The right half of a tiller's hitch mast joins the tractor's top link to the frame. Take the 22 mm lower hitch pin as datum: this pin and an M16 bolt 224 mm behind it, at the same height, hold the foot against a rail face 316.5 mm from the machine's centreline. The head's inner face stands 26 mm from the centreline. It takes a 19 mm top pin 5 mm behind and 422 up, an M16 bolt 5 behind and 366 up, and another 72 behind and 422 up, where a brace falls to the rear at 38°. Half the top link's force, 3.6 kN fore and aft, comes on this side. The driveline passes between the two halves. It lives outdoors; 400 a year.

The head stands 282 mm further in than the foot, so the arm has to lean. One 8 mm plate of mild steel S235, folded twice by 43°, does this without welds. It is laser-cut, folded at a 12 mm inside radius and painted.

With the brace at 38°, the arm carries 3.6 × tan 38° = 2.8 kN vertically. The leaning panel turns this into a sideways thrust of 2.6 kN at the lower fold, 33 mm above the foot's holes. At the holes that is 86 N·m across the 233 mm of plate left beside them, or 35 MPa.

The front edge is straight, 25 mm ahead of the pin. The rear edge tapers, so the plate is 281 mm wide at the foot, to span both fixings, and 115 mm at the top. The foot's holes and the lowest one in the head lie close to the folds and would be pulled out of shape, so they are drilled after folding.

CAD program (FreeCAD, mm):

```python
"""Right mast arm.

The origin lies on the rail's face at the foot's lower edge, 23 mm below the hitch pin and 48 mm behind it.
x runs up, y forward and z toward the machine's centreline.
The holes' constants are (y, h), to the rear and up from a point 48 mm behind the pin and 19 mm below it.
"""

import FreeCAD as App
import Part
from FreeCAD import Vector
from math import atan2, degrees, dist, tan

CLEAR = {6: 6.6, 8: 9, 10: 11, 12: 13, 16: 17, 22: 22.5}
BEND = 1.5  # inside radius over thickness
ANGLE_T = 6
SPAN, PIN_D, TOP_PIN_HOLE = 683, 22, 19.5
PIN_COLLAR = (38, 5)
RAIL_T, RAIL_H, RAIL_Y = 20, 50, (-73, 582)
RAIL_X = SPAN / 2 - PIN_COLLAR[1] - RAIL_T  # inner face
RAIL_MID = RAIL_H / 2 - ANGLE_T
LINK_PIN = (-48, RAIL_MID)
FOOT_BOLT = (176, RAIL_MID)
MAST_T, MAST_GAP, MAST_H = 8, 52, (-4, 52, 355, 474)
MAST_REAR = (208, 190, 80, 42)
TOP_PIN, SPACER_BOLT, MAST_BOLT = (-43, 441), (-43, 385), (24, 441)

t = MAST_T
r = BEND * t
front = -RAIL_Y[0]

# The foot lies on XY; the head is parallel to it, higher by rise
rise = RAIL_X - t / 2 - (MAST_GAP + t) / 2
foot_corner, head_corner, length = [h - MAST_H[0] for h in MAST_H[1:]]
angle = atan2(rise, head_corner - foot_corner)
setback = (r + t / 2) * tan(angle / 2)
foot_end, head_start = foot_corner - setback, head_corner + setback
slope_length = dist((foot_corner, 0), (head_corner, rise))


def place(point):
    y, h = point
    return Vector(h - MAST_H[0], -y, 0)


def prism(points, direction):
    return Part.Face(Part.makePolygon(points + points[:1])).extrude(direction)


def panel(start, end, rear_start, rear_end):
    """A flat panel on XY, straight in front and tapered at the rear."""
    return prism(
        [
            Vector(start, front, 0),
            Vector(start, -rear_start, 0),
            Vector(end, -rear_end, 0),
            Vector(end, front, 0),
        ],
        Vector(0, 0, t),
    )


def hole(point, diameter):
    return Part.makeCylinder(diameter / 2, t, place(point))


def bend(x, z, rear, centre):
    """A bend that starts from the flat section at x, about an axis at height centre over z."""
    section = Part.Face(Part.makePolygon([
        Vector(x, -rear, z),
        Vector(x, front, z),
        Vector(x, front, z + t),
        Vector(x, -rear, z + t),
        Vector(x, -rear, z),
    ]))
    return section.revolve(Vector(x, 0, z + centre), Vector(0, -1, 0), degrees(angle))


foot = panel(0, foot_end, *MAST_REAR[:2]).cut([
    hole(LINK_PIN, CLEAR[PIN_D]),
    hole(FOOT_BOLT, CLEAR[16]),
])

slope = panel(setback, slope_length - setback, *MAST_REAR[1:3])
slope.Placement = App.Placement(
    Vector(foot_corner, 0, 0),
    App.Rotation(Vector(0, -1, 0), degrees(angle)),
    Vector(0, 0, t / 2),
)

head = panel(head_start, length, *MAST_REAR[2:]).cut([
    hole(TOP_PIN, TOP_PIN_HOLE),
    hole(SPACER_BOLT, CLEAR[16]),
    hole(MAST_BOLT, CLEAR[16]),
]).translated(Vector(0, 0, rise))

result = foot.multiFuse([
    bend(foot_end, 0, MAST_REAR[1], t + r),
    slope,
    bend(head_start, rise, MAST_REAR[2], -r),
    head,
]).removeSplitter()
Part.show(result)
```
